A telescopic arm is pulled by an HTD 5M belt, 15 mm wide, cut from the roll. Its two ends meet at a bracket on the arm, and your part has to hold both there and pass on the pull.

The bracket offers a flat face with four 3.4 mm holes on a 42 x 23 mm grid, for M3 x 10 screws through 3 mm of steel. The belt's smooth back lies against that face, teeth away from it. Without its teeth the belt is 1.74 mm thick; the teeth are 1.95 mm high and 2.8 mm wide at the root.

The joint travels 425 mm between two toothed wheels with 52 mm flanges. At the ends of travel its middle stops 55 mm from one axis and 50 mm from the other. If the arm overruns, it meets rubber stops 3 mm further on, whose rubber is 3.5 mm thick. The bracket's face is 25 mm above both axes. Peak pull is 300 N. Two arms a robot make 600 a year.

Friction alone would let a cut belt creep, so the clamp grips by the teeth. It is a milled block of 6061 aluminium, 55 x 30 x 7 mm, with eleven grooves at 5 mm pitch. That puts at least five teeth of each end in mesh, about 60 N a tooth at peak.

The belt runs in a 16 mm wide channel, 1.74 mm deep, exactly the thickness of its body. The rims on both sides therefore seat on the bracket when the screws are tight, and the belt is held without being crushed. The grooves are 3 mm wide, a standard cutter, and a little deeper than the teeth.

Length is limited by the nearer wheel. At the clamp's height its flange reaches 18.7 mm from the axis, so with square ends 50 - 18.7 - 27.5 would leave about 3.8 mm. That does for normal travel, but an overrun can take up to 3 + 3.5 = 6.5 mm, so a square clamp would be up to 2.7 mm short of room and could strike the flange. The lower edge at each end therefore has a 3 mm chamfer at 45 degrees. That opens the gap to 50 - 18.7 - 24.5, about 6.8 mm, which clears the whole overrun, and leaves 0.8 mm of metal at the end grooves, enough for 60 N a tooth.

The four M3 threads go right through. With 3 mm of bracket, a 10 mm screw uses all 7 mm of them and doesn't stand out below.

The model, in CadQuery:

```python
"""Reach belt clamp."""

import cadquery as cq

HTD5 = (5, 1.17, 0.57, 1.95, 2.8, 1.4)
REACH_BELT_W = 15
REACH_CLAMP = (55, 30, 7)
REACH_CLAMP_HOLES = (42, 23)
REACH_CLAMP_CHAMFER = 3  # keeps the ends clear of the wheel's flange in an overrun


def belt_clamp(form, belt_width, size, hole_grid, m, depth):
    """A toothed plate. Its rims lie on z = 0, and the belt runs along x in the channel between them."""
    length, width, t = size
    groove = round(form[4] + 0.2)
    count = int((length - form[0]) / form[0] / 2)
    return (
        cq.Workplane("XY")
        .rect(length, width)
        .extrude(-t)
        .faces(">Z")
        .workplane(origin=(0, 0, 0))
        .rect(length, belt_width + 1)
        .cutBlind(-depth)
        .rarray(form[0], 1, 2 * count + 1, 1)
        .slot2D(belt_width + groove, groove, 90)
        .cutBlind(-(depth + form[3] + 0.15))
        .rarray(*hole_grid, 2, 2)
        .hole(m)
    )


def make_reach_belt_clamp():
    clamp = belt_clamp(HTD5, REACH_BELT_W, REACH_CLAMP, REACH_CLAMP_HOLES, 3, HTD5[1] + HTD5[2])
    return clamp.faces("<Z").edges("|Y").chamfer(REACH_CLAMP_CHAMFER)  # the lower edge at each end


result = make_reach_belt_clamp()
```
